A suction pad hangs under a hub and must turn freely while air is drawn up through the joint. Design the rotating core, 40 a year.

Heights in mm, from the pad's top:
- Pad: four M6 screws from below on a 68 circle, and a 22 air hole.
- Hub: underside at 9, with a 4 thick lip of 48 bore.
- Two ball bearings 30 x 55 x 13, at 13 to 26 and 48 to 61; only their outer rings have a spacer between them.
- A 1.5 thick retaining ring for a 30 shaft holds the upper bearing's inner ring.
- A 30 x 47 x 7 shaft seal runs on the spindle above the ring, within 15 of the bearing.
- Load: 50 kg bag and a 3 kg pad, hanging; the bag may be gripped 100 off centre.
- Damp, dusty air passes through.

Damp air and a rubber seal both work on this surface, and a coating would wear under the seal's lip. So the spindle is turned from stainless 303, which needs none.

The flange is 88 mm across and 8 thick, tapped M6 on the 68 circle. It runs 1 mm below the hub. A 36 mm collar passes through the hub's lip and seats the lower bearing at 13. From there the shaft is 30.01 mm, a light press fit, up to 65. Above that it is 29.95 mm, which a shaft seal allows, up to its end at 76. Both bearings pass over the seal's running surface in assembly: at 30.01 mm they would be pressed over it and score it, but at 29.95 mm they slide. The last 3.4 mm taper at 20° to the axis, down to 27.5 mm, as a 0.5 mm chamfer would leave a 29 mm edge that can catch the seal's lip. The lip has the plain surface from 65 to 72.6 to run on.

A groove at 61 takes the ring, which carries the whole bag. It is 0.7 deep: 520 N over 64 mm² is 8 MPa. The air bore is 22, like the pad's hole. A bag 100 mm off centre bends the hollow shaft with 49 Nm, or 26 MPa.

The model, in CadQuery:

```python
"""Spindle."""

import cadquery as cq

LEAD_IN = 0.5
BEARING_FIT = 0.01
HUB_LIP = 4
SWIVEL_BEARING = (30, 55, 13)
SWIVEL_SPACER = 22
AIRWAY = 22
SEAL_DEPTH = 12
SEAL_RUN, SEAL_TAPER = 29.95, (27.5, 3.4)  # the bearings slide over the seal's surface; the end tapers at 20 deg to spare its lip
SPINDLE_FLANGE, SPINDLE_COLLAR, SPINDLE_PCD, SPINDLE_GAP, CLIP_GROOVE = (88, 8), 36, 68, 1, (28.6, 1.6)  # DIN 471 groove

SPINDLE_SEAT = SPINDLE_FLANGE[1] + SPINDLE_GAP + HUB_LIP
SPINDLE_GROOVE = SPINDLE_SEAT + 2 * SWIVEL_BEARING[2] + SWIVEL_SPACER
SPINDLE_L = SPINDLE_GROOVE + SEAL_DEPTH + 3
SEAL_FROM = SPINDLE_GROOVE + 4  # leaves the ring a full-size land above its groove

d, top, (root, width) = SWIVEL_BEARING[0] + BEARING_FIT, SPINDLE_L, CLIP_GROOVE
flange_d, flange_t = SPINDLE_FLANGE
tip, taper = SEAL_TAPER

# Half the section, as (radius, z)
profile = [
    (AIRWAY / 2, 0),
    (flange_d / 2, 0),
    (flange_d / 2, flange_t - LEAD_IN),
    (flange_d / 2 - LEAD_IN, flange_t),
    (SPINDLE_COLLAR / 2, flange_t),
    (SPINDLE_COLLAR / 2, SPINDLE_SEAT),
    (d / 2, SPINDLE_SEAT),
    (d / 2, SPINDLE_GROOVE),
    (root / 2, SPINDLE_GROOVE),
    (root / 2, SPINDLE_GROOVE + width),
    (d / 2, SPINDLE_GROOVE + width),
    (d / 2, SEAL_FROM),
    (SEAL_RUN / 2, SEAL_FROM),
    (SEAL_RUN / 2, top - taper),
    (tip / 2, top),
    (AIRWAY / 2, top),
]
spindle = cq.Workplane("XZ").polyline(profile).close().revolve(360, (0, 0, 0), (0, 1, 0))

# Flange bolt holes
bolt_holes = cq.Workplane("XY").polarArray(SPINDLE_PCD / 2, 45, 360, 4).circle(6 / 2).extrude(flange_t)

result = spindle.cut(bolt_holes)
```
